The patient's left upper arm, up to 85 mm thick, is laid into this part from the inner side and held by a 38 mm strap that loops round at both ends; the load is 165 N in any direction. With x outward from the arm's axis, y forward and z from the shoulder, it is carried by a flat link 44 mm wide, whose inner face is at x 56, with M5 threads at y ±14, z 78 and 150. Two steel arcs of 74 mm inside radius turn with the link at z 24 to 43 and z 93 to 112, reaching, with their end caps, from the outer side 62° forward and 92° to the rear. A guide plate that doesn't turn with them lies just beyond the lower arc, at z 113.5 to 121.5, with 74.5 mm inside radius and nuts that reach z 126.5; as the arm turns, it passes the link's surroundings from 63° forward to 93° to the rear. A 3 mm foam lining is glued in, the shoulder end must stay clear of the armpit, and ten are needed a year.

The arm goes in sideways, so the shell is a half-round trough, 52 mm inside radius and 6 mm thick, cut back toward the shoulder. With its foam it leaves 98 mm across. The shape has loops and undercuts and only ten are made a year, so I print it in PA12 powder and dye it. Square edges on the trough's rim and ends would chafe the arm, so all of them are rounded to 2 mm, on both sides of the wall. The saddle stops 3 mm short of the elbow end, so that the rounding runs right round. At that end one cheek of the rear loop reaches past the rim; it starts 3 mm outside the inner surface, and its corners there are filed round before dyeing.

A saddle sits astride the link: its cheeks reach 6 mm round both edges, with 0.3 mm of play at each. The four countersunk screws centre the shell and take the sideways load, about 41 N of shear each, which is little for an M5; the cheeks catch the shell if the screws work loose. The countersunk heads lie below the inner surface, under the foam.

The strap goes round a 6 × 10 mm bar on each side. Half of 165 N on a bar 39 mm long gives under 10 MPa. The bars stand further out than the arcs' inside radius, and set square to the arm, the rear one would hit the lower arc. I tilt the strap's line by 20°. The rear loop then sits wholly beyond z 112, and the front one lies past that arc's end. Where the rear loop stands out as far as the guide plate's nuts, it starts beyond z 128.5, so they pass it with 2 mm to spare; the front one lies outside the plate's sweep.

The model, in FreeCAD:

```python
"""Arm shell left."""

import math

import FreeCAD as App
import Part
from FreeCAD import Vector

CLEAR = {3: 3.4, 4: 4.5, 5: 5.5, 6: 6.6, 8: 9, 10: 11}
GAP = 0.3  # between the saddle's cheeks and the link's edges
TEETH_W = 10
TRACK_W = 9
ARC_Z = (24, 112)
ARC_W = TRACK_W + TEETH_W
CRANK_X = (56, 70)
CRANK_W = 44
SHELL_SCREWS = [(y, z) for y in (-14, 14) for z in (78, 150)]
ARM_SHELL_X, ARM_SHELL_R, ARM_SHELL_Z, ARM_STRAP_Z, ARM_STRAP_TILT = -3, (52, 58), (0, 172), 128, 20
ARM_SHELL_EDGE = 2  # rounds the trough's rim and ends, which the arm touches
ARM_STRAP_R, ARM_LOOP_X, ARM_LOOP_T, SADDLE = 69, (8, 18), 6, (62, 58)  # the saddle: how far it reaches round the elbow link, and its width
WEBBING_T = 2
WIDE = 38
ALONG_Y = App.Placement(Vector(0, 0, 0), App.Rotation(Vector(1, 1, 1), 240))  # profile x along Z, profile y along X
ALONG_Z = App.Placement()


def length(span):
    return span[1] - span[0]


def outline(points):
    """A polygon; a third number rounds that corner."""
    corners = [Vector(p[0], p[1], 0) for p in points]
    starts, ends, arcs = [], [], []
    for i, corner in enumerate(corners):
        radius = points[i][2] if len(points[i]) > 2 else 0
        if not radius:
            starts.append(corner)
            ends.append(corner)
            arcs.append(None)
            continue
        before = (corners[i - 1] - corner).normalize()
        after = (corners[(i + 1) % len(corners)] - corner).normalize()
        half = before.getAngle(after) / 2
        reach = radius / math.tan(half)
        start, end = corner + before * reach, corner + after * reach
        middle = corner + (before + after).normalize() * (radius / math.sin(half) - radius)
        starts.append(start)
        ends.append(end)
        arcs.append(Part.Arc(start, middle, end).toShape())
    edges = []
    for i, arc in enumerate(arcs):
        if arc:
            edges.append(arc)
        edges.append(Part.LineSegment(ends[i], starts[(i + 1) % len(starts)]).toShape())
    return Part.Face(Part.Wire(edges))


def oblong(xs, ys, radius=0):
    return outline([(xs[0], ys[0], radius), (xs[1], ys[0], radius), (xs[1], ys[1], radius), (xs[0], ys[1], radius)])


def both(width):
    return -width / 2, width / 2


def pad(face, span, plane=ALONG_Z):
    solid = face.translated(Vector(0, 0, span[0])).extrude(Vector(0, 0, length(span)))
    return solid.transformed(plane.toMatrix())


def column(radius, span):
    """A cylinder on the shell's axis, its seam on the open side."""
    base = Vector(ARM_SHELL_X, 0, span[0])
    return Part.makeCylinder(radius, length(span), base).rotated(base, Vector(0, 0, 1), 180)


def drill(diameter, span, spots):
    """Cutters along X."""
    return [Part.makeCylinder(diameter / 2, length(span), Vector(span[0], y, z), Vector(1, 0, 0)) for y, z in spots]


def countersink(size, span, spots):
    """Cutters along X with a 90 degree mouth at the first end of span."""
    diameter, mouth = CLEAR[size], 2.24 * size
    cones = [
        Part.makeCone(mouth / 2, diameter / 2, (mouth - diameter) / 2, Vector(span[0], y, z), Vector(1, 0, 0))
        for y, z in spots
    ]
    return drill(diameter, span, spots) + cones


CRANK_BOSS_Z = (ARC_Z[0] + ARC_W, ARC_Z[1] - ARC_W)
SHELL_SCREW_X = ARM_SHELL_X + ARM_SHELL_R[0] - 0.5
ARM_STRAP_PLANE = App.Placement(Vector(0, 0, ARM_STRAP_Z), App.Rotation(Vector(1, 0, 0), -ARM_STRAP_TILT))


def make_arm_shell_left():
    """Its saddle sits astride the elbow link; the strap's ends go round the bars of two loops."""
    (inner, outer), bar = ARM_SHELL_R, (ARM_STRAP_R + WEBBING_T, ARM_STRAP_R + WEBBING_T + ARM_LOOP_T)

    # the saddle and the loops
    saddle = pad(oblong((30, SADDLE[0]), both(SADDLE[1]), 3), (CRANK_BOSS_Z[0], ARM_SHELL_Z[1] - ARM_SHELL_EDGE - 1))
    saddle = saddle.cut(pad(oblong(CRANK_X, both(CRANK_W + 2 * GAP)), ARM_SHELL_Z))
    loops = []
    for side in (-1, 1):
        across = lambda span: sorted(side * y for y in span)
        loops.append(pad(oblong(ARM_LOOP_X, across(bar), ARM_LOOP_T / 2 - 0.01), both(WIDE + 4), ARM_STRAP_PLANE))
        for cheek in ((WIDE / 2 + 0.5, WIDE / 2 + 5.5), (-WIDE / 2 - 5.5, -WIDE / 2 - 0.5)):
            loops.append(pad(oblong((ARM_LOOP_X[0] - 1, ARM_LOOP_X[1] + 1), across((40, bar[1] + 1)), 3), cheek, ARM_STRAP_PLANE))
    grips = saddle.multiFuse(loops).removeSplitter()
    grips = grips.cut(column((inner + outer) / 2, (-20, 220)))  # starts in the middle of the wall, behind its rounded inner edge

    part = column(outer, ARM_SHELL_Z).cut(column(inner, (-20, 220)))
    trough = outline([(ARM_SHELL_Z[0], 30, 12), (60, 4, 40), (ARM_SHELL_Z[1], 4, 14), (ARM_SHELL_Z[1], 70), (ARM_SHELL_Z[0], 70)])
    part = part.common(pad(trough, both(140), ALONG_Y)).removeSplitter()
    ends = [e for e in part.Edges if isinstance(e.Curve, Part.Circle)]
    part = part.makeFillet(ARM_SHELL_EDGE, ends)  # from the ends' arcs it runs on along the rim
    part = part.fuse(grips).removeSplitter()
    holes = countersink(5, (SHELL_SCREW_X, CRANK_X[0]), SHELL_SCREWS)
    holes += drill(11.2, (40, SHELL_SCREW_X), SHELL_SCREWS)
    for hole in holes:
        part = part.cut(hole)
    return part.removeSplitter()


result = make_arm_shell_left()
Part.show(result)
```
